A folding drone arm has a hollow PC-ABS beam, open along its rear side so that cables can be laid in. Design the piece that closes it for good, flush with the skin.

Measure x from the motor axis and z from the ground, in mm. The opening's corners, at the depth where the ribs end, are (8.3, 34.3), (12, 32.5), (48.8, 31.5), (53, 34.5), (55.4, 34.5), (55.4, 41.1), (53, 41.1), (48.8, 44.1), (12, 43.9) and (8.3, 41.6). Its four slanting sides are hollow curves: halfway along from the narrow end, they have made 0.3 of their rise. Toward the skin, the long upper and lower sides spread outward at 14.5 and 16 degrees.

Ribs at x = 20, 31 and 42 end 1.05 below the skin. Sockets 1.5 across and over 5 deep open at (20, 41.7) and (42, 33.8). The skin leans 1.4 degrees inward going down, and flares out 12 degrees past x = 53.

A knock twists the beam with 0.76 N m; the closed section surrounds about 80 mm². We need 500,000 a year.

The cover has to do more than hide cables: it completes the beam's box. The twist puts 760 / (2 × 80) = 4.75 N/mm of shear through it, or 4.5 MPa in a 1.05 mm plate. That is low for PC-ABS, provided that the plate is glued all round.

The thickness comes from the ribs: resting on them, a 1.05 mm plate lies flush. It follows the skin's lean and bends outward at x = 53, where the neck flares. The outline copies the opening, hollow corners included, with 0.15 mm of play a side at the plate's back for glue and moulding spread. The plate's edges are square, so along the spreading upper and lower sides the gap grows by about 0.3 mm, to 0.4 to 0.45 mm at the skin; the glue must fill it.

Two pegs, 1.2 mm across and 2 mm long, enter the sockets and keep the cover from sliding far while the glue cures. With 0.15 mm of play a side they do not grip, so a jig must press the plate onto the ribs until the glue has set. Their tips have 0.2 mm chamfers to find the holes. Plate and pegs all face one way, so the piece is injection moulded in a plain two-part mould without slides.

The model, in CadQuery:

```python
"""Beam cover."""

import math
import cadquery as cq

PLAN_Z, DRAFT, WALL = 48, 1.4, 1.0
CORE_DRAFT = 1
SEAM = 0.15
SEAT_H = 10.2
FRONT_Y, REAR_Y = -2.1, 6.9
BLEND_X = 12
TOP_Z, TOP_ALONG, TOP_ACROSS = 42.9, 0.3, 14.5  # height of the front edge; slopes in degrees
KEEL_Z, KEEL_ALONG, KEEL_ACROSS = 33.7, -1.5, -16
NECK_X, NECK_FLARE = 53, 12
OPENING_X = (8.3, 12, 48.8, 53, 55.4)  # corners of the cover's opening
OPENING_ENDS_Z = ((34.3, 41.6), (34.5, 41.1))  # its motor end and its root end
SCALLOP = 0.3  # its four corners are hollow curves: the share of their rise that is made halfway along from the narrow end
RIB_X = (20, 31, 42)
PEGS, PEG_D, PEG_L = ((RIB_X[0], 41.7), (RIB_X[2], 33.8)), 1.2, 2
LOOM_Z, STRAP_X = 37.7, (57.8, 60)  # about mid-height of the opening, where the lean is taken; the plate's blank ends at the first x, past the opening
COVER_T = 1.05


def tan(degrees):
    return math.tan(math.radians(degrees))


def inset(z):
    """How far the draft has drawn the skin in at this height."""
    return (PLAN_Z - z) * tan(DRAFT)


def top_z(x, y):
    return TOP_Z + (x - BLEND_X) * tan(TOP_ALONG) + (y - FRONT_Y) * tan(TOP_ACROSS)


def keel_z(x, y):
    return KEEL_Z + (x - BLEND_X) * tan(KEEL_ALONG) + (y - FRONT_Y) * tan(KEEL_ACROSS)


def neck_y(x):
    """The rear face flares out past NECK_X."""
    return REAR_Y + (x - NECK_X) * tan(NECK_FLARE)


def bend(narrow, wide):
    """The middle control point of a hollow corner curve."""
    return ((narrow[0] + wide[0]) / 2, narrow[1] + (2 * SCALLOP - 0.5) * (wide[1] - narrow[1]))


def opening(plane, y, wall=WALL, play=0.0):
    """The outline (x, z) of the beam's channel at this depth."""
    play += max(REAR_Y - y, 0) * tan(CORE_DRAFT)
    x = [OPENING_X[0] + play, OPENING_X[1] + play, *(x - play for x in OPENING_X[2:])]
    (low_0, high_0), (low_1, high_1) = OPENING_ENDS_Z
    lows = [low_0, keel_z(x[1], y) + wall, keel_z(x[2], y) + wall, low_1, low_1]
    highs = [high_0, top_z(x[1], y) - wall, top_z(x[2], y) - wall, high_1, high_1]
    low, high = [[(a, z + way * play) for a, z in zip(x, heights)] for way, heights in ((1, lows), (-1, highs))]
    return (
        plane.moveTo(*low[0])
        .bezier([low[0], bend(low[0], low[1]), low[1]])
        .lineTo(*low[2])
        .bezier([low[2], bend(low[3], low[2]), low[3]])
        .lineTo(*low[4])
        .lineTo(*high[4])
        .lineTo(*high[3])
        .bezier([high[3], bend(high[3], high[2]), high[2]])
        .lineTo(*high[1])
        .bezier([high[1], bend(high[0], high[1]), high[0]])
        .close()
    )


# the plate's blank leans with the draft
face = [(0, REAR_Y), (NECK_X, REAR_Y), (STRAP_X[0], neck_y(STRAP_X[0]))]
corners = [(x, y - COVER_T) for x, y in face] + face[::-1]
blank = cq.Wire.makePolygon([cq.Vector(x, y, PLAN_Z) for x, y in corners], close=True)
lean = cq.Vector(0, -SEAT_H * 2 * tan(DRAFT), -SEAT_H * 2)
cover = cq.Workplane(obj=cq.Solid.extrudeLinear(cq.Face.makeFromWires(blank), lean))

outline = opening(
    cq.Workplane("XZ", origin=(0, REAR_Y + 1, 0)), REAR_Y - inset(LOOM_Z) - COVER_T, play=SEAM
)
plug = (
    outline.extrude(3)
    .edges("|Y")
    .filter(lambda e: abs(e.Center().x - OPENING_X[3]) > 1)
    .fillet(0.5)
)
cover = cover.intersect(plug)

for x, z in PEGS:  # locating pegs
    peg = cq.Solid.makeCone(
        PEG_D / 2,
        PEG_D / 2 - 0.04,
        COVER_T / 2 + PEG_L,
        cq.Vector(x, REAR_Y - inset(z) - COVER_T / 2, z),
        cq.Vector(0, -1, 0),
    )
    cover = cover.union(cq.Workplane(obj=peg).faces("<Y").edges().chamfer(0.2))

result = cover
```
